- Spring and backbone of the left temple of a wire eyeglass frame.
- Datum: hinge pivot axis, with the temple open.
- Front end: fixed in a socket 3.6 mm deep, whose mouth is 2.5 mm behind the pivot and 1.65 mm outboard. The socket points 7° outward from straight back.
- The temple must run 5° inward by the time it reaches the ear, 105 mm back. There it turns 33.5° down and 22° in.
- Temple length 145 mm along its line, within 2 mm. A soft tip slides over the last 74 mm and needs at least 15 mm of its own material at the end.
- Spreading it 10 mm at the ear takes 0.2 to 1.5 N, with no set. The front gives a little too, which lowers the force.
- Sweat. 20,000 a year.

Force and stress both follow from the diameter. From the socket's mouth to the ear is 102.5 mm, so a 1.2 mm steel wire has 3EI/L³ = 0.054 N/mm and takes 0.54 N at 10 mm. That leaves room for the front's give. A 1.0 mm wire would start at 0.26 N, too near the lower limit.

The bending stress at the socket is 0.54 × 102.5/0.17 = 325 MPa. Soft stainless would take a set, so the wire is hard-drawn 301, bent by CNC from stock. The heat of joining must be brief, and a bend test has to confirm it.

A 12° bow on a 300 mm radius, centred 40 mm behind the pivot, turns the 7° outward run into 5° inward without a visible kink. The ear bend has a 39 mm radius, gentle enough for a tip to slide round. The wire stops 19 mm before the temple's end, past the ear bend, so that the bend locks the tip on.

CAD program (CadQuery, mm):

```python
"""Left temple wire.

The origin is the corner of the bow: 40 mm behind the pivot, measured along the socket, and 1.65 mm outboard, square to it.
The run to the ear lies along -X; +Y is outboard, and +Z is up, parallel to the pivot.
"""

import math

import cadquery as cq

BLOCK_L = 2.5
SOCKET_DEPTH = 3.6  # three diameters of the temple wire
WIRE_D = 1.2
TEMPLE_RUNS = 40, 65, 42  # from the pivot to the bow, on to the ear bend, on to the end
BOW, BOW_R = 12, 300
EAR_DOWN, EAR_IN, EAR_R = 33.5, 22, 39
WIRE_SHORT = 19


def bend(before, corner, after, radius):
    """Start, middle and end of the arc that rounds a corner."""
    a, b = (before - corner).normalized(), (after - corner).normalized()
    half = a.getAngle(b) / 2
    run = radius / math.tan(half)
    middle = corner + (a + b).normalized() * (radius / math.sin(half) - radius)
    return corner + a * run, middle, corner + b * run


def temple_path(short=0):
    """From the floor of the hinge's socket to the end of the tip."""
    bow, down, inward = math.radians(BOW), math.radians(EAR_DOWN), math.radians(EAR_IN)
    hinge = cq.Vector(math.cos(bow), -math.sin(bow), 0) * (TEMPLE_RUNS[0] + SOCKET_DEPTH - BLOCK_L)
    corner, ear = cq.Vector(0, 0, 0), cq.Vector(-TEMPLE_RUNS[1], 0, 0)
    tip_dir = cq.Vector(
        math.cos(down) * math.cos(inward), math.cos(down) * math.sin(inward), math.sin(down)
    )
    end = ear - tip_dir * (TEMPLE_RUNS[2] - short)

    bow_arc = bend(hinge, corner, ear, BOW_R)
    ear_arc = bend(corner, ear, end, EAR_R)
    return cq.Wire.assembleEdges(
        [
            cq.Edge.makeLine(hinge, bow_arc[0]),
            cq.Edge.makeThreePointArc(*bow_arc),
            cq.Edge.makeLine(bow_arc[2], ear_arc[0]),
            cq.Edge.makeThreePointArc(*ear_arc),
            cq.Edge.makeLine(ear_arc[2], end),
        ]
    )


def round_wire(path, diameter):
    start = cq.Plane(origin=path.startPoint(), normal=path.tangentAt(0))
    return cq.Workplane(start).circle(diameter / 2).sweep(path, transition="transformed")


result = round_wire(temple_path(WIRE_SHORT), WIRE_D)
```
